A field robot carries its battery and control enclosures on arms that stand out sideways from a central steel spine, two arms to each enclosure. Design the arm. Measure from the spine's side face.

- The spine is a tube 80 mm high with a 3 mm wall and outer corners of 6 mm radius.
- The enclosure's flat underside lies 45 mm below the spine's top. It has holes for M8 bolts at 48 and 288 mm from the datum, on the arm's centreline.
- The bolts are put in from inside the enclosure and must stay tight.
- Load: 260 N down at each bolt, bumps included.
- The arm, with its end closed, may reach 330 mm out and hang 10 mm below the spine.
- Outdoors, with rain and mud.
- 60 a year.

Two bolts at 260 N bend the root with 260 × (48 + 288) mm = 87 N m. A sawn 35 × 35 × 2 square tube in S235 has about 2,600 mm³, so it sees 34 MPa. It welds straight to the spine's wall, and its underside comes flush with the spine's. There the spine's round corner leaves a gap of 1.5 to 6 mm along the arm's lower wall, which must be filled with weld so that the root has its full section.

The tube is 315 mm long, which leaves room for a push-in end cap. Tightening M8 bolts across a hollow tube would dent its 2 mm walls. Each 9 mm bolt hole is therefore opened to 12.5 mm in the lower wall, so that a 12 mm steel sleeve can go in from below and stand against the inside of the upper wall. The sleeve carries the clamp force.

At the inner bolt the holes weaken the tube, but the moment there is only 260 × 240 mm = 62 N m, which gives about 34 MPa. The arm is coated after welding.

The model, in build123d:

```python
"""Outrigger: the arm, drawn with z outward from the spine's side face and y up."""

from build123d import *

CLEAR = {3: 3.4, 4: 4.5, 5: 5.5, 6: 6.6, 8: 9, 10: 11, 16: 17}
TUBE, TUBE_WALL, TUBE_CORNER = 35, 2, 4  # the arm's square tube: side, wall and outer corner radius
SPINE_W = 40
OUTRIGGER_LENGTH, OUTRIGGER_YS, CRUSH_SLEEVE = 315, (435, 875), 12
BOX_X = 188
BOX_BOLTS = (240, OUTRIGGER_YS[1] - OUTRIGGER_YS[0])
SIDES, THROUGH = (-1, 1), 1000


def holes(spots, d, depth=THROUGH, plane=Plane.XY):
    with Locations(plane), Locations(*spots):
        Hole(d / 2, depth)


def box_tube(w, h, wall, corner, length):
    with BuildPart() as tube:
        with BuildSketch():
            RectangleRounded(w, h, corner)
            RectangleRounded(w - 2 * wall, h - 2 * wall, corner - wall, mode=Mode.SUBTRACT)
        extrude(amount=length)
    return tube.part


OUTRIGGER_HOLES = [(0, BOX_X - SPINE_W / 2 + side * BOX_BOLTS[0] / 2) for side in SIDES]


def square_post(length):
    return box_tube(TUBE, TUBE, TUBE_WALL, TUBE_CORNER, length)


with BuildPart() as tube:
    add(square_post(OUTRIGGER_LENGTH))
    holes(OUTRIGGER_HOLES, CLEAR[8], plane=Plane.XZ)
    holes(OUTRIGGER_HOLES, CRUSH_SLEEVE + 0.5, TUBE / 2, Plane.XZ.offset(TUBE / 2))

result = tube.part
```
